- Takes 30 W of heat from an LED board to the wall of a sealed underwater lamp, whose outside is in the sea.
- The lamp's housing is aluminium. Datum: a step in its bore, facing the window. Above the step the bore is 56 mm; below, it is 52 mm for 100 mm.
- The LED board is 55 mm across. Its back lies 4 mm above the step, on a 0.5 mm thermal pad.
- An O-ring presses the board, the pad and this part down onto the step.
- A 4 mm cable comes up the middle to the board.
- It works in dry air, and must slide in and out by hand.
- Yearly need: 24.

Heat has to cross from a flat board to a round wall, so the part is a plug with a flange. Both are turned from 6061-T6 bar, which conducts well and expands with the housing. It is left bare.

The flange is 3.5 mm thick, which with the 0.5 mm pad puts the board at its 4 mm. It rests on the step and passes some heat there. Most goes through the plug, 51.9 mm across and 30 mm long, which has 0.05 mm of air all round. Over about 4,700 mm² of side, 30 W through that air costs about 12 K. A looser fit would cost more in proportion, and a closer one would stick.

A short taper at the plug's end leads it into the bore. An 8 mm hole in the middle passes the cable.

CAD program (CadQuery, mm):

```python
"""Heat sink. Leads the LEDs' heat into the housing's wall.

z runs toward the window from the housing's back end; the step in its bore is at z = 118.
"""

import cadquery as cq

CAN_BORE = 56
CAN_STEP = 118
MODULE_TOP = 124
THERMAL_PAD = 0.5


bore, top = CAN_BORE / 2, MODULE_TOP - 2 - THERMAL_PAD
sink = (
    cq.Workplane("XZ")
    .polyline([
        (4, CAN_STEP - 30),
        (bore - 2.6, CAN_STEP - 30),
        (bore - 2.05, CAN_STEP - 29),
        (bore - 2.05, CAN_STEP),
        (bore - 0.3, CAN_STEP),
        (bore - 0.3, top),
        (4, top),
    ])
    .close()
    .revolve(360, (0, 0, 0), (0, 1, 0))
)

result = sink
```
